The user sets the water temperature of an immersion heater with this knob.

- It pushes onto a 6 mm spindle, flatted to 4.6 mm. The flat runs from 2 to 9.5 mm above the front plate, and faces straight down at mid-turn.
- A bought steel spring sleeve, 5.5 mm long, grips between spindle and knob. It needs 0.2 mm of room all round.
- The spindle turns 270°, for 30 to 95 °C, between stops inside the thermostat. Users may force it there with 1.5 Nm, or push with 100 N.
- A fixed mark on the plate lies 18 to 22 mm from the spindle's axis, straight above it. The knob must show a scale there without hiding the mark.
- It may stand up to 15 mm off the plate.
- Damp, warm boiler rooms; wet hands.
- 10,000 a year.

A diameter of 36 mm brings the knob's edge right up to the mark, and turns 1.5 Nm into about 42 N at each side of the rim. Thirty-six shallow flutes give wet fingers a hold. At 9.5 mm high, with its back 2 mm off the plate, it stands 11.5 mm out and does not rub.

I mould it in PA6-GF30, in a plain two-plate tool. It is open to the back, with a 2 mm front, a thin drafted rim, and a drafted hub 9.6 mm across.

The hub's bore follows the flatted spindle with 0.2 mm to spare for the spring sleeve. Its first 2 mm flare out, to lead the spindle in. At 1.5 Nm the flat's edge presses with roughly 1,500 / 2.5 = 600 N. The steel sleeve spreads this on a hub wall of about 1.5 mm, the weak spot, so it needs a test.

Ten sunk lines, 30° apart, spread the scale over the 270°. They are all alike, so lines alone would not tell the user which end is hot, and water at 95 °C scalds. The figures 30 and 95, 4 mm high and sunk 0.3 mm, therefore stand just inside the lines that meet the mark at the cold and the hot stop, each upright when its line is at the mark. I take clockwise as hotter, as is usual on thermostats. This needs a check on the bought one before the tool is cut: if it turns the other way, the two figures change places.

CAD program (CadQuery, mm):

```python
"""Knob.

Z = 0 is its open back, 2 mm off the front plate. Z points away from the plate and, at mid-turn, Y points up to the mark.
"""

import math

import cadquery as cq

WALL = 2.5
PLAY = 0.2
KNOB_D = 36
KNOB_H = 9.5
KNOB_RIBS = 36
KNOB_WALL, KNOB_TURN, HUB_D, HUB_L, TICKS, TICK = 2, 270, 9.6, 5.5, 10, (4, 1, 0.3)
SPINDLE_D = 6
SPINDLE_FLAT = 4.6
CLIP_ROOM = 0.2
HUB_FLOOR = KNOB_H - KNOB_WALL
FIGURE_H, FIGURE_R = 4, 9  # height, and distance of the middle from the axis


def flatted(out):
    """The spindle's section, grown by out."""
    r = SPINDLE_D / 2 + out
    y = SPINDLE_D / 2 - SPINDLE_FLAT - out
    x = math.sqrt(r**2 - y**2)
    return cq.Workplane("XY").moveTo(-x, y).threePointArc((0, r), (x, y)).close()


def number(rows, turn):
    """A number in square cells, inside the scale line at this angle from the top, with its head toward the line."""
    cell = FIGURE_H / len(rows)
    cells = [
        ((i - (len(row) - 1) / 2) * cell, FIGURE_R + ((len(rows) - 1) / 2 - j) * cell)
        for j, row in enumerate(rows)
        for i, mark in enumerate(row)
        if mark == "#"
    ]
    return (
        cq.Workplane("XY", origin=(0, 0, KNOB_H))
        .pushPoints(cells)
        .box(cell, cell, 2 * TICK[2])
        .rotate((0, 0, 0), (0, 0, 1), turn)
    )


knob = (
    cq.Workplane("XZ")
    .polyline([(0, 0), (KNOB_D / 2, 0), (KNOB_D / 2 - PLAY, KNOB_H), (0, KNOB_H)])
    .close()
    .revolve(360, (0, 0), (0, 1))
    .edges(">Z")
    .fillet(0.6)
)

ribs = (
    cq.Workplane("XY")
    .polarArray(KNOB_D / 2 + 0.5, 180 / KNOB_RIBS, 360, KNOB_RIBS)
    .eachpoint(cq.Solid.makeCone(1, 1 + PLAY, KNOB_H))
)

# the hollow between the rim and the hub
hollow = (
    cq.Workplane("XZ")
    .polyline([
        (HUB_D / 2 - PLAY / 2, 0),
        (KNOB_D / 2 - WALL, 0),
        (KNOB_D / 2 - WALL - PLAY, HUB_FLOOR),
        (HUB_D / 2, HUB_FLOOR),
    ])
    .close()
    .revolve(360, (0, 0), (0, 1))
    .faces(">Z")
    .edges()
    .fillet(0.5)
)

lead_in = (
    cq.Workplane("XZ")
    .polyline([
        (0, 0),
        (SPINDLE_D / 2 + 2 * CLIP_ROOM, 0),
        (SPINDLE_D / 2 + CLIP_ROOM, HUB_FLOOR - HUB_L),
        (0, HUB_FLOOR - HUB_L),
    ])
    .close()
    .revolve(360, (0, 0), (0, 1))
)

# temperature scale
scale = (
    cq.Workplane("XY", origin=(0, 0, KNOB_H))
    .polarArray(KNOB_D / 2 - TICK[0], 90 - KNOB_TURN / 2, KNOB_TURN, TICKS)
    .rect(TICK[0], TICK[1])
    .extrude(-TICK[2])
)

# 30 and 95 at the ends of the scale; clockwise is hotter, so the hot end lies at the lower left
cold = number([
    "### ###",
    "  # # #",
    "### # #",
    "  # # #",
    "### ###",
], -KNOB_TURN / 2)
hot = number([
    "### ###",
    "# # #  ",
    "### ###",
    "  #   #",
    "### ###",
], KNOB_TURN / 2)

result = (
    knob.cut(ribs)
    .cut(hollow)
    .cut(lead_in)
    .cut(flatted(CLIP_ROOM).extrude(HUB_FLOOR))
    .cut(scale)
    .cut(cold)
    .cut(hot)
)
```
